Please design the screw-in body of a 78 bar relief valve, passing up to 2.7 l/min of oil. There are three in each actuator, 900 a year.

All depths are from the manifold's face. The cavity is threaded M14 x 1.5 for 14 mm, clear at 12.5 mm diameter down to 23.5, then an 11 mm seal bore to 31. Pressure comes in at the bottom; the tank gallery crosses at about 21. A 14 x 20 x 1.5 copper ring seals at the face.

Inside go a seat ring (6 mm outside, 5 long, pressed in), a 5 mm ball, a spring 6 mm across and 15 long when fitted, and an M8 x 25 set screw that adjusts it from outside. On top of the head, a lock nut and then a cap nut go on the screw, each on an 8 x 12 x 1 copper ring, so that no tank oil leaks out along its thread. Above the face you have 14 mm of radius round the axis.

This is a small part with nearly everything on one axis, so it is turned in one piece from 22 mm hexagon bar. Free-cutting steel suits the many bores and threads at 900 a year. The load is light: 95 mm² x 7.8 MPa = 0.74 kN on an M14 thread.

- **Nose:** 10.94 mm in the 11 mm bore, with an O-ring groove near its end that parts pressure from tank.
- **Inlet and seat:** a 3 mm hole leads to a reamed 6 mm pocket with a shoulder, so the pressed ring can't sink.
- **Spring bore:** 6.8 mm clears the spring and is also the tapping size for the M8 adjuster, whose thread runs 15 mm in from the head.
- **Outlet:** a 3 mm cross hole, 2 mm above the seat, comes out 20.5 mm below the manifold's face, at the tank gallery.
- **Head:** the 22 mm hexagon covers the 20 mm copper ring, and an undercut lets the thread pull down on it.

CAD program (build123d, mm):

```python
"""Relief body."""

import math
from collections import namedtuple
from build123d import *

Cut = namedtuple("Cut", "kind d depth pitch", defaults=[0, 0])  # drill, flat, ream, bore, tap, sink or lead
Hole = namedtuple("Hole", "at way cuts")  # the mouth, the way into the metal, the cuts from wide to narrow
Groove = namedtuple("Groove", "d start width")  # d is the floor's diameter
UP = (0, 0, 1)
DOWN = (0, 0, -1)
DRILL_POINT, LEAD_ANGLE = 140, 60  # included angles; an O-ring enters its bore over the second
TAP_DRILL = {4: 3.3, 5: 4.2, 6: 5, 8: 6.8, 10: 8.5}


def drill(d, depth):
    return [Cut("drill", d, depth)]


def flat(d, depth):
    return [Cut("flat", d, depth)]


def polar(radius, angle):
    return radius * math.cos(math.radians(angle)), radius * math.sin(math.radians(angle))


def radial(angle, radius, z, cuts):
    """A hole that points at the axis of a round piece."""
    return Hole((*polar(radius, angle), z), (*polar(-1, angle), 0), cuts)


def stepped(start, *steps, edge=0.5, inside=False):
    """Corners (d, z) of a run of diameters, each given as (d, end); the corners that stand out are chamfered."""
    way, corners = (1 if inside else -1), []
    for k, (d, end) in enumerate(steps):
        drops = [way * (steps[n][0] - d) / 2 if 0 <= n < len(steps) else edge for n in (k - 1, k + 1)]
        first, last = (max(drop, 0) if drop < 1.3 * edge else edge for drop in drops)  # a low step is all chamfer
        for corner in ((d + 2 * way * first, start), (d, start + first), (d, end - last), (d + 2 * way * last, end)):
            if not corners or math.dist(corner, corners[-1]) > 1e-6:
                corners.append(corner)
        start = end
    return corners


def section(outside, bore=None):
    """Half the section of a round piece, to revolve about z."""
    bore = bore or [(0, outside[0][1]), (0, outside[-1][1])]
    return Face(Wire.make_polygon([(d / 2, 0, z) for d, z in outside + bore[::-1]]))


def grooves(rings, outer):
    return [Solid.revolve(section([(outer + 2, g.start), (outer + 2, g.start + g.width)], [(g.d, g.start), (g.d, g.start + g.width)]), 360, Axis.Z) for g in rings]


def drillings(holes):
    """What the tools take out of each hole; threads are plain, at the major diameter."""
    solids, cones = [], ("sink", "lead")
    for hole in holes:
        corners, z = [], 0 if hole.cuts[0].kind in cones else -1
        for cut, inner in zip(hole.cuts, [c.d for c in hole.cuts[1:]] + [0]):
            angle = {"sink": 90, "lead": LEAD_ANGLE, "drill": DRILL_POINT}.get(cut.kind)
            corners.append((cut.d, z))
            if cut.kind not in cones:
                z = cut.depth
                corners.append((cut.d, z))
            if angle:
                z += (cut.d - inner) / 2 / math.tan(math.radians(angle / 2))
        outline = Face(Wire.make_polygon([(0, 0, corners[0][1])] + [(d / 2, 0, depth) for d, depth in corners] + [(0, 0, z)]))
        solids.append(Solid.revolve(outline, 360, Axis.Z).moved(Location(Plane(hole.at, z_dir=hole.way)) * Rot(Z=37)))
    return solids


FIT = 0.06
VALVE_AF, VALVE_HEAD, VALVE_THREAD_END, VALVE_LAND_END = 22, 6, -12.5, -31  # z from under the hexagon
VALVE_RING_Z = -29.1
SMALL_RING_W = 2.1
CHECK_THREAD = 16
RELIEF_THREAD = 14
RELIEF_NOSE = 11
RELIEF_SEAT_Z = -24
RELIEF_SEAT_OD = 6
SEAT_L = 5
HEX_CORNERS = VALVE_AF / math.cos(math.radians(30))
HEX_HEAD = [(VALVE_AF - 1, 0), (HEX_CORNERS + 0.2, 1.3), (HEX_CORNERS + 0.2, VALVE_HEAD - 1.3), (VALVE_AF - 1, VALVE_HEAD)]
RELIEF_OUTSIDE = stepped(VALVE_LAND_END, (RELIEF_NOSE - FIT, VALVE_THREAD_END), (RELIEF_THREAD, 0))[:-2] + [(RELIEF_THREAD, 0)] + HEX_HEAD
RELIEF_GROOVES = [Groove(RELIEF_NOSE - 2.4, VALVE_RING_Z, SMALL_RING_W), Groove(RELIEF_THREAD - 2.2, -3, 3)]
RELIEF_FLOOR = VALVE_HEAD - RELIEF_SEAT_Z


def seat_pocket(d, floor):
    return [Cut("ream", d, floor + SEAT_L - 0.7)] + flat(d - 0.3, floor + SEAT_L)


RELIEF_HOLES = [Hole((0, 0, VALVE_HEAD), DOWN, [Cut("tap", 8, 15, 1.25)] + flat(TAP_DRILL[8], RELIEF_FLOOR) + seat_pocket(RELIEF_SEAT_OD, RELIEF_FLOOR))]
RELIEF_INLET = Hole((0, 0, VALVE_LAND_END), UP, drill(3, RELIEF_SEAT_Z - SEAT_L - VALVE_LAND_END + 1))
RELIEF_CROSS_HOLES = [radial(0, RELIEF_NOSE / 2, RELIEF_SEAT_Z + 2, drill(3, RELIEF_NOSE + 1))]
outside = RELIEF_OUTSIDE
rings = RELIEF_GROOVES
holes = [*RELIEF_HOLES, RELIEF_INLET, *RELIEF_CROSS_HOLES]

with BuildPart() as body:
    with BuildSketch(Plane.XY.offset(outside[0][1])):
        RegularPolygon(VALVE_AF / 2, 6, major_radius=False)
    extrude(amount=VALVE_HEAD - outside[0][1])
    revolve(section(outside), axis=Axis.Z, mode=Mode.INTERSECT)
    add(grooves(rings, CHECK_THREAD), mode=Mode.SUBTRACT)
    add(drillings(holes), mode=Mode.SUBTRACT)

result = body.part
```
